We need the part that clamps two tapered bearings onto a hollow post and forms the running surface for the inner seal of a slewing drive. Measure from the upper bearing's back face, z = 0, up being outward.

The bearings have a 50 mm bore. The post's top is at z = -1 and its bore is 36.5 mm. Below it the housing is threaded M36 x 1.5 from z = -44 to -58, then narrows to 34.4 mm and opens into a recess at z = -64. A rotating lip seal runs on our part at 65 mm diameter, from z = 0.5 to 8.5. The output face around it stands at z = 11, and nothing may project beyond that.

Clamping force is 55 kN, which takes about 400 N m of tightening. The part also backs the post against 1,100 N m of tilt. It stands in the rain, and no water may creep between it and the post into the bearings.

A single hollow bolt does all of this: its head clamps the bearing and is the seal's track, its shank fills the post, and its thread pulls from the housing's floor.

It is turned from C45 bar and zinc plated. The 65 mm head is 9.5 mm thick, enough for the seal's full width and still 1.5 mm below the output face. Its rim is ground for the lip.

The shank is 36.46 mm, so with 0.04 mm of play it supports the post when it bends. An O-ring groove near the top stops water. That groove is the weakest section: 33.3 mm outside and 17 inside gives 644 mm², and 55 kN makes 85 MPa.

A hexagon would stand in the way of the frame, so the head has four 7.5 mm holes on a 45 mm circle for a pin spanner. At 400 N m each pin takes 400 / 0.0225 / 4 = 4.4 kN. Below the thread a 34 mm nose ends level with the recess.

CAD program (CadQuery, mm):

```python
"""Hub. A hollow bolt that passes through the post and clamps the cones onto the housing's floor, with z = 0 under its head."""

import cadquery as cq

LEAD_IN = 0.5  # chamfer on bores, spigots and shaft ends
SLIP = 0.04  # off the diameter of a spigot or a sliding shaft
EDGE_BREAK = 0.3
DISH_DEPTH = 10
POST_SHOULDER = 30
MAIN_BEARING = (50, 80, 20, 20, 15.5, 22)  # ISO 355 32010: bore, outside, width, cone, cup, rollers
MAIN_WIDTH = MAIN_BEARING[2]
SPACER_L = 4
UPPER_CUP = POST_SHOULDER + MAIN_WIDTH + SPACER_L
HUB_SEAT = UPPER_CUP + MAIN_WIDTH
HUB_D, HUB_TOP, HUB_BORE, HUB_END_D = 65, 83.5, 17, 34
HUB_HOLES, HUB_HOLE_CIRCLE, HUB_HOLE_D, HUB_HOLE_DEPTH = 4, 45, 7.5, 7  # for a pin spanner, their depth
HUB_THREAD_D = 36
HUB_THREAD_START = 16
HUB_SHANK_D, HUB_NECK_D, HUB_NECK_Z, RELIEF = 36.5, 33.7, 32, 3  # the shank fills the post and backs it against tilt
HUB_ORING = (33, 2)
HUB_ORING_Z = 65

HUB_GROOVE = HUB_SHANK_D - 1.6 * HUB_ORING[1], 1.4 * HUB_ORING[1]  # diameter, width

top, end, start, relief, groove = (z - HUB_SEAT for z in (HUB_TOP, DISH_DEPTH, HUB_THREAD_START, HUB_NECK_Z, HUB_ORING_Z))
bore, head = HUB_BORE / 2, HUB_D / 2
shank, thread, neck, nose = (HUB_SHANK_D - SLIP) / 2, HUB_THREAD_D / 2, HUB_NECK_D / 2, HUB_END_D / 2

hub = (
    cq.Workplane("XZ")
    .polyline([
        (bore, top - 2 * LEAD_IN),
        (bore + 2 * LEAD_IN, top),
        (head - 2 * LEAD_IN, top),
        (head, top - 2 * LEAD_IN),
        (head, LEAD_IN),
        (head - LEAD_IN, 0),
        (shank, 0),
        (shank, relief + RELIEF + shank - thread),
        (thread, relief + RELIEF),
        (neck, relief + RELIEF),
        (neck, relief),
        (thread, relief),
        (thread, start + thread - nose),
        (nose, start),
        (nose, end + LEAD_IN),
        (nose - LEAD_IN, end),
        (bore + 2 * LEAD_IN, end),
        (bore, end + 2 * LEAD_IN),
    ])
    .close()
    .revolve(360, (0, 0, 0), (0, 1, 0))
)

oring_groove = (
    cq.Workplane("XY", origin=(0, 0, groove - HUB_GROOVE[1] / 2))
    .circle(HUB_D / 2)
    .circle(HUB_GROOVE[0] / 2)
    .extrude(HUB_GROOVE[1])
)

result = (
    hub.cut(oring_groove)
    .copyWorkplane(cq.Workplane("XY", origin=(0, 0, top)))
    .polarArray(HUB_HOLE_CIRCLE / 2, 0, 360, HUB_HOLES)
    .cskHole(HUB_HOLE_D, HUB_HOLE_D + 2 * EDGE_BREAK, 90, HUB_HOLE_DEPTH)
)
```
